- Holds a plastic handle shut against a plastic housing. It is undone at every swap and must then stay in the handle.
- Datum: the seat for the head, at the bottom of a counterbore 4.4 in diameter and 3 deep in the handle's front.
- Behind the seat the handle has an M2.5 x 0.45 thread 3.5 long, bored 2.05 before tapping, then a free bore that widens from 2.7 to 3 at its rear face at 17.
- The housing has a brass M2.5 insert 4 long, its mouth also at 17.
- Undone, the screw may not project behind the handle's rear face, which swings away.
- Pull: 14 N. Driven by a hand screwdriver, indoors.
- 100,000 a year, two in each product.

The screw is kept by its own thread. Only the last 4.5 mm carries M2.5; the 16.5 between thread and head is a waist of 1.8, which slides freely through the handle's tapped land. At assembly the thread is turned through the land once. After that it cannot be pulled back out, only unscrewed on purpose.

It is 21 long under the head, so the thread fills the 4 mm insert. The insert lets go after 4 / 0.45 = 8.9 turns, with the tip level with the handle's rear face. The screw is then loose, and could slide in again until its tip stood 4 behind that face. So it has to be pulled out by its head until the thread meets the land, 13 from its tight position, and unscrewed two turns more. The land then holds it, with the tip about 10 inside the handle.

The head is 4 in diameter and 1.8 high, and lies 1.2 below the front when tight. It has a slot 0.8 wide.

The screw is headed from C10C steel and zinc plated, and the waist is ground. The 14 N pull gives only 6 MPa there. Tightening matters more: 0.15 N·m gives 16 × 150 / (π × 1.8³) = 131 MPa in shear, so the torque has to be limited.

CAD program (OpenSCAD, mm):

```openscad
// Lock screw.

$fn = 96;

SHOULDER_X = -12.5;
INSERT_LONG = 4;
LOCK_SEAT_X = -29.5;
LOCK_D = 2.5;
LOCK_HEAD_D = 4;
LOCK_HEAD_HIGH = 1.8;
LOCK_LONG = SHOULDER_X + INSERT_LONG - LOCK_SEAT_X;
LOCK_THREAD = 4.5;
LOCK_WAIST = 1.8;
HEAD_R = 0.4;
DRIVER_SLOT = 0.8;

// Headed screw; shank is its outline below the head.
module slotted_screw(head_d, head_high, shank) {
    rounding = [
        for (a = [90 : -360 / $fn : 0])
            [head_d / 2 - HEAD_R + HEAD_R * cos(a), head_high - HEAD_R + HEAD_R * sin(a)]
    ];
    outline = concat(
        [[0, head_high]],
        rounding,
        [[head_d / 2, 0]],
        shank,
        [[0, shank[len(shank) - 1][1]]]
    );

    difference() {
        rotate_extrude() polygon(outline);
        translate([0, 0, head_high])
            cube([2 * head_d, DRIVER_SLOT, head_high], center = true);
    }
}

waist = LOCK_WAIST / 2;
start = LOCK_THREAD - LOCK_LONG;

slotted_screw(
    LOCK_HEAD_D,
    LOCK_HEAD_HIGH,
    [[waist, 0], [waist, start], [LOCK_D / 2, start], [LOCK_D / 2, -LOCK_LONG]]
);
```
